This 3100 mm end length of floor track carries a pallet vehicle indoors; 240 are needed a year. Its running surface lies 120 mm above levelling plates spaced every 500 mm from the joint, takes 70 mm wide wheels at up to 5.3 kN each, and has a guide face 50 mm from the centre plane for rollers reaching 2 to 28 mm below the top; clips hold its foot at both sides. Measured from the joint and the underside, it takes M10 joint bolts at 50 and 120 mm, 36 mm up, M5 screws for a 65 mm high conductor line (on the track's other side for the limit flag, a steel bar that the vehicle's limit switches sense) every 500 mm from 250 mm, 50 mm up, one more M5 at 190 mm, 24 mm up, and on top four M12 bolts at 3000 and 3065 mm, 30 mm either side of centre, for an end stop pushed with 12 kN 100 mm above the rail.

The same section is needed over 744 m a year, so one extrusion die in 6063-T6 pays, and each length is only sawn, drilled and tapped.

The head is 100 mm wide, which puts the guide face at 50 mm and supports the whole wheel. It is 25 mm thick so that the M12 bolts get 20 mm of thread: the stop's 1.2 kN m pulls the worst bolt with some 6 kN. The 14 mm web takes the M5 and M10 threads directly, without nuts. Between the 10 mm foot and the head it leaves 85 mm, room for the 65 mm conductor line out of the wheels' way.

Bending is mild: 5.3 kN in the middle of 500 mm gives 660 N m and about 5 MPa. The holes go right through the web, so one piece, turned end for end, serves both sides of the track.

CAD program (build123d, mm):

```python
"""Rail. An end length: it runs from the joint at y = 0 to its end stop."""

from build123d import *

RAIL_TOP = 150
RAIL_W = 100
RAIL_H = 120
RAIL_HEAD, RAIL_WEB, RAIL_FOOT, RAIL_FILLET = 25, 14, 10, 4
RAIL_L = 3100
RAIL_BASE = RAIL_TOP - RAIL_H
FISH_Z = 66
FISH_BOLT_Y = (50, 120)
WEB_SCREW_Y, WEB_SCREW_Z = range(250, 3000, 500), 80  # for the line's hangers or the limit flag
FIXED_AT = (190, 54)
STOP_Y = 2950
STOP_BOLT = ((-30, 50), (30, 50), (-30, 115), (30, 115))


def level(z):
    return Plane.XY.offset(z)


def across(y):
    """The plane at y, with x and z as its axes; it faces -y."""
    return Plane.XZ.offset(-y)


def along(x):
    """The plane at x, with y and z as its axes; it faces +x."""
    return Plane.YZ.offset(x)


def circles(plane, d, *points):
    with BuildSketch(plane) as sketch:
        with Locations(*(points or [(0, 0)])):
            Circle(d / 2)
    return sketch.sketch


def outline(plane, *corners):
    """A closed outline; a third number rounds that corner."""
    if sum(a[0] * b[1] - a[1] * b[0] for a, b in zip(corners, corners[1:] + corners[:1])) < 0:
        corners = corners[::-1]
    with BuildSketch(plane) as sketch:
        Polygon(*[c[:2] for c in corners], align=None)
        for x, y, r in [c for c in corners if len(c) > 2]:
            fillet(sketch.vertices().sort_by_distance((x, y, 0))[0], r)
    return sketch.sketch


def both_sides(*half):
    """The corners of an outline that is symmetric about its upright axis."""
    return (*half, *[(-c[0], *c[1:]) for c in half[::-1]])


CUT = Mode.SUBTRACT


def rail_section(plane):
    w, web = RAIL_W / 2, RAIL_WEB / 2
    return outline(plane, *both_sides((w, 0, 2), (w, RAIL_FOOT, 2), (web, RAIL_FOOT, RAIL_FILLET), (web, RAIL_H - RAIL_HEAD, RAIL_FILLET), (w, RAIL_H - RAIL_HEAD, 2), (w, RAIL_H, 3)))


with BuildPart() as rail:
    extrude(rail_section(across(RAIL_L)), RAIL_L)
    extrude(circles(level(RAIL_H), 12, *[(x, STOP_Y + y) for x, y in STOP_BOLT]), -RAIL_HEAD, mode=CUT)  # end stop
    web_holes = [(y, WEB_SCREW_Z - RAIL_BASE) for y in WEB_SCREW_Y] + [(FIXED_AT[0], FIXED_AT[1] - RAIL_BASE)]
    extrude(circles(along(-RAIL_WEB / 2), 5, *web_holes), RAIL_WEB, mode=CUT)  # conductor line or flag
    extrude(circles(along(-RAIL_WEB / 2), 10, *[(y, FISH_Z - RAIL_BASE) for y in FISH_BOLT_Y]), RAIL_WEB, mode=CUT)  # fishplate

result = rail.part
```
